- Edge wall of the big ring plate that holds a satellite on its tilting fixture.
- Datum: the plate's axis, with z = 0 on the face that looks toward the fixture's posts.
- Plate: aluminium, 20 mm thick, radius 750. Nothing may project past its edge.
- Two fixed posts cross in front of the plate; with the ring upright on edge, their faces lie at z = 60.
- A short arc of wall, cut to suit, carries on from this part's free edge to a front plate at z = 90, over 104° at the top.
- The craft bends the ring with up to 86 kN m.
- Permanent joints, indoor use, one a year.

A flat 20 mm plate bends easily at its edge, so I stand a wall on it all the way round. The posts limit its height. At 50 mm it clears their faces by 10 mm, and only the top arc, which lies above them, goes on to the front plate.

The wall is 6 mm thick with its outside at 750 mm, flush with the plate. About the plate's face it adds 6 × 50³ / 3 = 250,000 mm⁴. A 50 mm strip of the plate alone has 33,000, so a light wall does most of the stiffening.

5052 can be welded to the plate and rolls easily to this radius. A laser-cut strip about 4.7 m long is rolled and closed. It has no holes, as nothing is screwed to it.

CAD program (CadQuery, mm):

```python
"""Ring rim."""

import cadquery as cq

RING_R = 750
RING_PLATE = 20
RING_DEPTH = 110
RING_WALL = 6
BROW_W = 40

r = RING_R - RING_WALL
width = RING_DEPTH - RING_PLATE - BROW_W

result = cq.Workplane("XY").circle(RING_R).circle(r).extrude(width)
```
